Where a steering shaft leaves a diving robot through its clear acrylic side cover, something must hold its seal and bearing. That is this part's job. The datum is the cover's inner face on the shaft axis; z points outward, in mm.

- Cover: 5 thick, with a 14.05 hole. The part is to be cemented in from inside.
- Shaft: 6, turning 30° each way.
- Lip seal: 6 × 16 × 7, fitted from inside.
- Flanged bush: 8 outside diameter, 4 long in all, with a flange 12 across and 1 thick, fitted from outside.
- Fin holder: its inner end lies at z = 7.8 and needs 0.2 of end play against the bush.
- Inside, a loose sleeve on the shaft begins at z = −9.3.
- Fresh water at 30 kPa.
- Two a year.

Cement holds best between like plastics, so the housing is acrylic, as the cover is. Every surface is round about the shaft, so it is turned, which keeps seal and bush on one axis.

A 14 mm nose fills the cover's hole. Inside, the body widens to 22 mm and gives a flat ring for the cement. Water pushes the housing inward with 0.030 × π/4 × 14² = 4.6 N, very little for a ring of 226 mm².

The seal's seat is 15.97 mm wide for a light press fit and 7.3 mm deep. It leaves a 3 mm wall round the seal. The body ends at z = −9, so the sleeve runs 0.3 mm clear and can still catch the seal if it creeps.

The nose reaches z = 6.6. With the bush's 1 mm flange, that leaves the wanted 0.2 mm to the fin holder. An 8 mm bore takes the bush.

The part in build123d (millimetres):

```python
"""Seal housing. Cemented to the inside of the head's cover at z = 0; its nose reaches through."""

from build123d import *

COVER_T = 5
LEAD_IN = 0.5
GRIP = 0.03
NYLON_T = 1.6
HOUSING_NOSE_D = 14
HOUSING_D = 22
HOUSING_L = 9
HOUSING_NOSE = COVER_T + NYLON_T
SEAL_D = 16
SEAL_DEEP = 7.3
BUSH_D = 8


def under(x, y, z):
    return Location((x, y, z), (180, 0, 0))


def bore(*steps):
    """The room of a stepped bore (diameter, depth) down from z = 0, with a lead-in at its mouth."""
    points, above = [(0, 0), (steps[0][0] / 2 + LEAD_IN, 0)], LEAD_IN
    for diameter, depth in steps:
        points += [(diameter / 2, -above), (diameter / 2, -depth)]
        above = depth
    return turned(*points, (0, -above))


def turned(*points):
    """A solid of revolution about z through (radius, z)."""
    with BuildPart() as part:
        with BuildSketch(Plane.XZ):
            Polygon(*points, align=None)
        revolve(axis=Axis.Z)
    return part.part


nose = HOUSING_NOSE
with BuildPart() as housing:
    add(turned((0, -HOUSING_L), (HOUSING_D / 2, -HOUSING_L), (HOUSING_D / 2, 0), (HOUSING_NOSE_D / 2, 0), (HOUSING_NOSE_D / 2, nose - LEAD_IN), (HOUSING_NOSE_D / 2 - LEAD_IN, nose), (0, nose)))
    add(under(0, 0, -HOUSING_L) * bore((SEAL_D - GRIP, SEAL_DEEP)), mode=Mode.SUBTRACT)
    add(Pos(0, 0, nose) * bore((BUSH_D, nose + HOUSING_L)), mode=Mode.SUBTRACT)

result = housing.part
```
